Needed: 104,000 a year of one link that makes up both tracks of a small classroom robot, 26 to a loop.

- Hinges are 9 mm apart and bend 30° toward the wheel.
- The 12-tooth wheel has tooth gaps shaped for a 2 mm round pin on a 17.4 mm radius, with 0.2 mm of room round it. Its teeth are 3.9 mm wide there and 2.4 mm at their 20.5 mm tip radius.
- Inside the teeth, the wheel's rim is 9 mm wide with a 14.5 mm radius.
- Pull along the track reaches 8.3 N when a motor stalls. A wheel presses on a pin with 14 N.
- On the robot's side, a gear runs 7.6 mm from the track's middle, down to the hinge line. Below that line there is room out to 13.5 mm.
- The teeth must also keep the track on the wheels in turns.
- It runs dry on desks and dusty floors, and is joined by hand without tools.

At this number every loose hinge pin costs money and bench time, so the pin is moulded in. Acetal suits it: it slides dry and springs back after a snap.

Two side bars stand 4.4 mm apart, and the 2 mm pin crosses them. The wheel's teeth pull on the pin's middle while the bars hold the track sideways. A 14 N push at mid-span gives 14 × 4.4 / 4 / 0.785 = 20 MPa. Chamfers on the bars lead a wandering tooth back in.

The bars crank outward into cheeks with eyes. The pin's ends reach about 0.6 mm into the next link's cheeks, and a bevel lets the cheeks spring over them. The cheeks end 5 mm from the middle, clear of the gear at 7.6 mm. Knuckles of 2.1 mm radius leave the bars 0.2 mm above the wheel's rim while the pins run on their 17.4 mm radius. Under load a pin can sink 0.2 mm to the floor of its tooth gap, and the bars then just reach the rim, which shares the load.

The pad is 8.6 × 23.2 mm, which leaves 0.4 mm between pads on the flat, and carries a raised zigzag tread. In the mould, a slide on each side forms an eye.

The part in OpenSCAD (millimetres):

```openscad
// Track link. The origin is in its pin; the cheeks lie one pitch along +x and snap over the next link's studs, and the pad faces +z.

$fn = 96;
eps = 0.01;

DRAFT = 0.6;
SIDES = [-1, 1];  // left, right
LINK_PITCH = 9;
PAD = [8.6, 23.2, 1.7];
PAD_BACK = 5.8;  // above the hinge line
PAD_SHIFT = 1.2;  // toward the cheeks
TREAD = 0.5;
TREAD_WIDTH = 2;
LINK_PIN = 2;  // moulded across the bars; the sprockets pull on its middle, and its ends are the studs of the hinge
LINK_EYE = LINK_PIN + 0.2;
LINK_STUD = 0.65;  // each stud stands so far in the next link's cheek, which springs over its bevel
STUD_BEVEL = 34;
LINK_LEAD = [0.4, 0.9];  // a chamfer on each bar leads the teeth in
LINK_KNUCKLE = 2.1;  // radius round a pin
LINK_BAR = 1.3;
LINK_POCKET = 4.4;  // between the bars
LINK_PLAY = 0.2;

r = LINK_KNUCKLE;
middle = LINK_PITCH / 2 + PAD_SHIFT;
bar = LINK_POCKET / 2;
cheek = LINK_POCKET / 2 + LINK_BAR + LINK_PLAY;
crank = [LINK_PITCH / 2 - 1.2, LINK_PITCH / 2 + 1.2];
tip = cheek + LINK_STUD;

// A zigzag across the pad, with a triangle in each bay.
module tread_pattern() {
    swing = PAD[0] / 2 - 1.3;
    bay = PAD[1] / 4 - 0.3;
    half = TREAD_WIDTH / 2 * norm([2 * swing, bay]) / bay;
    intersection() {
        union() {
            polygon([
                for (k = [-2:2]) [(k % 2 != 0 ? swing : -swing) + half, k * bay],
                for (k = [2:-1:-2]) [(k % 2 != 0 ? swing : -swing) - half, k * bay]
            ]);
            for (k = [-2:2])
                translate([0, k * bay])
                    rotate(180 * k)
                        polygon([[0, 0], [3.6, -2.9], [3.6, 2.9]]);
        }
        square([PAD[0] - 0.8, PAD[1] - 1.3], center = true);
    }
}

module pad_outline() {
    translate([middle, 0])
        offset(r = 0.8)
            offset(delta = -0.8)
                square([PAD[0], PAD[1]], center = true);
}

// Two knuckles and the web up to the pad, seen from the side.
module link_side_outline() {
    ends = [for (side = SIDES) middle + side * PAD[0] / 2];
    hull()
        for (x = [0, LINK_PITCH])
            translate([x, 0])
                circle(r);
    polygon([
        [ends[0] - 0.5, 0], [ends[1] + 0.5, 0],
        [ends[1], PAD_BACK], [ends[1] - eps, PAD_BACK + eps],
        [ends[0] + eps, PAD_BACK + eps], [ends[0], PAD_BACK]
    ]);
}

// Bar, crank and cheek at height z; the draft thins them away from the pad.
function crank_outline(z) =
    let (d = (PAD_BACK - z) * tan(DRAFT))
    [
        [-3, bar + d, z],
        [crank[1] - d, bar + d, z],
        [crank[1] - d, cheek + d, z],
        [12, cheek + d, z],
        [12, cheek + LINK_BAR - d, z],
        [crank[0] + d, cheek + LINK_BAR - d, z],
        [crank[0] + d, bar + LINK_BAR - d, z],
        [-3, bar + LINK_BAR - d, z]
    ];

module drafted_crank() {
    foot = crank_outline(-r - 1);
    top = crank_outline(PAD_BACK + 1);
    n = len(foot);
    polyhedron(
        points = concat(foot, top),
        faces = [
            [for (i = [0:n - 1]) i],
            [for (i = [n - 1:-1:0]) n + i],
            for (i = [0:n - 1]) [i, n + i, n + (i + 1) % n, (i + 1) % n]
        ]
    );
}

module link_side() {
    difference() {
        union() {
            intersection() {
                drafted_crank();
                rotate([90, 0, 0])
                    linear_extrude(PAD[1], center = true)
                        link_side_outline();
            }
            rotate([-90, 0, 0])
                translate([0, 0, -eps])
                    cylinder(r = LINK_PIN / 2, h = tip + eps);
        }
        translate([LINK_PITCH, 0, 0])
            rotate([-90, 0, 0])
                cylinder(r = LINK_EYE / 2, h = PAD[1] / 2);

        // the stud's bevel, toward the pad
        rise = eps / tan(STUD_BEVEL);
        rotate([90, 0, 90])
            linear_extrude(2 * LINK_PIN, center = true)
                polygon([
                    [tip + eps, LINK_PIN / 2 - LINK_STUD / tan(STUD_BEVEL) - rise],
                    [tip + eps, LINK_PIN / 2 + rise],
                    [cheek - eps, LINK_PIN / 2 + rise]
                ]);

        // the bar's chamfer
        rotate([90, 0, 90])
            linear_extrude(2 * crank[1], center = true)
                polygon([
                    [bar, LINK_LEAD[1] - r],
                    [bar, -r - eps],
                    [bar + LINK_LEAD[0] * (1 + eps / LINK_LEAD[1]), -r - eps]
                ]);
    }
}

union() {
    link_side();
    mirror([0, 1, 0])
        link_side();
    translate([0, 0, PAD_BACK])
        linear_extrude(PAD[2])
            pad_outline();
    translate([middle, 0, PAD_BACK + PAD[2] - eps])
        linear_extrude(TREAD + eps)
            tread_pattern();
}
```
